Two plates of a robot platform slide along each other. Under the upper one, near each end of the stroke, a post carries a gear rack and a rubber damper. One design has to serve both ends.

Origin: middle of the post on the plate's underside. x is the sliding direction, z up.

- Plate: 24 mm wide in y at this place.
- Rack: its top face is at z = -27, and its M4 screw comes up at x = 0, y = -4, at both ends, entering 6.5 mm.
- Damper: axis at y = 0, z = -13.5, foot 7 mm from the origin, with a central M5 screw. It points to +x on one post and to -x on the other.
- Blow: 2.5 kN along the damper.

Mass matters, since it all moves at 5 g. We need 120 a year.

Plate and rack fix the height at 27 mm, and the damper's foot fixes the thickness at 14 mm. I make the post a plain milled block of 7075-T6, 24 mm wide like the plate above it.

The rack screw sits 4 mm to the same side at both ends, so a post cannot simply be turned round. I therefore run the damper's M5 thread right through, and the damper goes on whichever face is needed.

Two M5 threads in the top, 14 mm apart, hang the post from the plate. A blow bends it there with 2.5 kN × 13.5 mm = 34 N m. The screw holes lie on the neutral line, so the stress is about 44 MPa. Prying adds about 2.4 kN to each screw.

The top threads are 10.5 mm deep and pass on either side of the damper's thread. The M4 thread below is 7.6 mm deep and stops short of it.

The part in build123d (millimetres):

```python
"""Rack post. Its buffer's thread goes through, so that one post serves both ends.
The origin here is the middle of the block, 13.5 mm below the plate's underside."""

import math
from build123d import *

STROKE = 72  # of one platform plate along the other, each way to its buffers; half a turn of the tool takes 69
MODULE, PINION_TEETH = 1, 44  # the rack and pinion that turn the tool
PITCH_R = MODULE * PINION_TEETH / 2
PITCH = {3: 0.5, 4: 0.7, 5: 0.8, 6: 1, 8: 1.25, 10: 1.5, 12: 1.75, 16: 2}
TAP_DRILL = {3: 2.5, 4: 3.3, 5: 4.2, 6: 5, 8: 6.8, 10: 8.5, 12: 10.2, 16: 14}
BAR_T = 24
UPPER_Z = BAR_T / 2
CARRIAGE_SEAT = 3
CARRIAGE_TOP = 16
RAIL_Z = UPPER_Z + CARRIAGE_SEAT - CARRIAGE_TOP
BEAM_T = 13
LUG_W = 12
BUFFER, BUFFER_Y = (21, 18, 5), 31  # across, long, screw
RACK_POST_T, RACK_POST_W, RACK_POST_SCREW, RACK_POST_TAP, RACK_TAP = 14, 24, 7, 10.5, 7.6
RACK_W = 12
RACK_PLAY = 1
DRUM_TOP = RAIL_Z - BEAM_T


def chamfered(corners):
    """Corners (diameter, z) of a round piece's outline; a third number chamfers that corner."""
    out = []
    for k, (d, z, *size) in enumerate(corners):
        for other in (corners[k - 1], corners[(k + 1) % len(corners)]) if size else ():
            share = size[0] / math.hypot((other[0] - d) / 2, other[1] - z)
            out.append((d + (other[0] - d) * share, z + (other[1] - z) * share))
        out += [] if size else [(d, z)]
    return out


def half_section(corners):
    with BuildSketch(Plane.XZ) as section:
        with BuildLine():
            Polyline([(d / 2, z) for d, z in chamfered(corners)], close=True)
        make_face()
    return section.sketch


def stepped_hole(*steps, point=False):
    """What a hole takes away, down from z = 0: (diameter, depth) for each step, and the drill's point."""
    corners, top = [(0, 0)], 0
    for d, depth in steps:
        corners += [(d, -top), (d, -depth)]
        top = depth
    with BuildPart() as hole:
        revolve(half_section(corners + [(0, -top - point * drill_point(steps[-1][0]))]), Axis.Z)
    return hole.part


def drill_point(d):
    return d / 2 / math.tan(math.radians(70))


def tap_drill_depth(d, depth):
    return depth + 3 * PITCH[d]


def tapped_hole(d, depth):
    return stepped_hole((d, depth), (TAP_DRILL[d], tap_drill_depth(d, depth)), point=True)


def facing(origin, way):
    return Plane(origin, z_dir=way).location


RACK_POST_X = LUG_W / 2 + STROKE + BUFFER[1] + RACK_POST_T / 2
RACK_TOP = DRUM_TOP - RACK_PLAY
RACK_TIP = PITCH_R - MODULE
RACK_POST_H = UPPER_Z - RACK_TOP
RACK_HOLES = [(s * RACK_POST_X, RACK_TIP + RACK_W / 2) for s in (-1, 1)]
RACK_POST_HOLES, RACK_POST_FOOT = [(0, s * RACK_POST_SCREW) for s in (-1, 1)], (0, RACK_HOLES[0][1] - BUFFER_Y)

with BuildPart() as post:
    Box(RACK_POST_T, RACK_POST_W, RACK_POST_H)
    with Locations([(x, y, RACK_POST_H / 2) for x, y in RACK_POST_HOLES]):
        add(tapped_hole(5, RACK_POST_TAP), mode=Mode.SUBTRACT)
    with Locations(facing((*RACK_POST_FOOT, -RACK_POST_H / 2), (0, 0, -1))):
        add(tapped_hole(4, RACK_TAP), mode=Mode.SUBTRACT)
    with Locations(facing((0, 0, 0), (1, 0, 0))):  # tapped M5
        Hole(BUFFER[2] / 2)

result = post.part
```
